- Brings pump water into an unloader valve from below, and houses the bypass ball and its spring.
- Datum: the valve body's lower face; depths run into the body.
- Port: M20 × 1.5, 10 mm deep, with a 24 × 1.15 mm counterbore for a 20 × 1.5 mm O-ring. Beyond it is a 17 mm bore.
- Bypass seat: a loose 16.8 mm disc, its underside 26 mm deep. It must not drop more than 0.2 mm.
- Ball: 10 mm, centre 22.7 mm deep when shut; it moves 1.7 mm back toward the face.
- Ball spring: 9 mm outside, 7.4 mm inside, standing 4 mm deep.
- Water leaves sideways by a 7 mm drilling, 22 mm deep.
- Supply pipe: G3/8 male, 10 mm engaged.
- 8 L/min, spikes to 103 bar; passages of at least 6 mm.
- 3,000 a year.

One turned brass part can be pipe socket, ball cage and seat support together.

A 14 mm nose reaches 25.9 mm into the body and stops 0.1 mm short of the bypass seat. The seat can drop no further than that, and the nose never keeps the hexagon from seating on its face. Inside, an 11 mm bore guides the ball with 0.5 mm round it. Where this bore narrows to 7 mm, its shoulder carries the spring.

Water comes up the 7 mm bore and leaves through a 7 mm cross hole. The gap between nose and body is 1.5 mm all round, so water reaches the side drilling at whatever angle the thread tightens.

The 27 mm hexagon is 15 mm high and leaves about 5 mm of wall round the G3/8 thread: 23 MPa at the bore at 103 bar. The neck at the thread relief is 17.8 mm outside and 7 mm inside. It carries 4.7 kN at 22 MPa. The weakest section slants from the relief's corner to the edge of the socket's floor: 2.7 mm of metal, 140 mm² all round. It carries the same load at 34 MPa, mostly in shear.

The model, in FreeCAD:

```python
"""Inlet fitting.

Z = 0 is the hexagon's face on the valve body. The nose points to -Z, so a depth into the body is a negative Z.
BODY_BOTTOM, BYPASS_SEAT_Z and BALL_FLOOR are heights in the valve body, up from the axis of its side drilling.
"""

from math import cos, sin, radians

import FreeCAD as App
import Part
from FreeCAD import Vector

G38 = (16.7, 1.337)
M20 = (20, 1.5)
END_PLAY = 0.2  # the most that the bypass seat may drop; the nose leaves half of it
BODY_BOTTOM = -22
FITTING_HEX = 27
FITTING_H = 15
BYPASS_D = 7
BYPASS_SEAT_Z = (4, 8)
BALL_D = 10
BALL_FLOOR = -18
INLET_HOLE = (7, -18.5)

SOCKET_DEPTH = 10.5
SOCKET_DRILL_D = round(G38[0] - G38[1], 1)
SOCKET_DRILL_DEPTH = round(SOCKET_DEPTH + 1.6 * G38[1], 1)

nose = BODY_BOTTOM - BYPASS_SEAT_Z[0] + END_PLAY / 2

# The male end for a sealed port: thread and relief
thread_chamfer = Part.makeCone(M20[0] / 2 - 1, M20[0] / 2, 1, Vector(0, 0, -9))
thread = Part.makeCylinder(M20[0] / 2, 5.5, Vector(0, 0, -8))
relief = Part.makeCylinder((M20[0] - 2.2) / 2, 2.5, Vector(0, 0, -2.5))
stem = Part.makeCylinder(14 / 2, -9 - nose, Vector(0, 0, nose))

hex_r = FITTING_HEX / cos(radians(30)) / 2
corners = [Vector(hex_r * cos(radians(a)), hex_r * sin(radians(a)), 0) for a in range(0, 360, 60)]
head = Part.Face(Part.makePolygon(corners + corners[:1])).extrude(Vector(0, 0, FITTING_H))

body = thread.multiFuse([thread_chamfer, relief, stem, head])

# Ball bore from the nose, water bore right through
body = body.cut(Part.makeCylinder((BALL_D + 1) / 2, BODY_BOTTOM - BALL_FLOOR - nose, Vector(0, 0, nose)))
body = body.cut(Part.makeCylinder(BYPASS_D / 2, FITTING_H - nose, Vector(0, 0, nose)))

# Pipe socket
body = body.cut(
    Part.makeCylinder(SOCKET_DRILL_D / 2, SOCKET_DRILL_DEPTH, Vector(0, 0, FITTING_H - SOCKET_DRILL_DEPTH))
)
body = body.cut(Part.makeCylinder(G38[0] / 2, SOCKET_DEPTH, Vector(0, 0, FITTING_H - SOCKET_DEPTH)))

# Inlet cross hole
inlet_cross = Part.makeCylinder(INLET_HOLE[0] / 2, 16, Vector(-8, 0, INLET_HOLE[1]), Vector(1, 0, 0))

result = body.cut(inlet_cross)
Part.show(result)
```
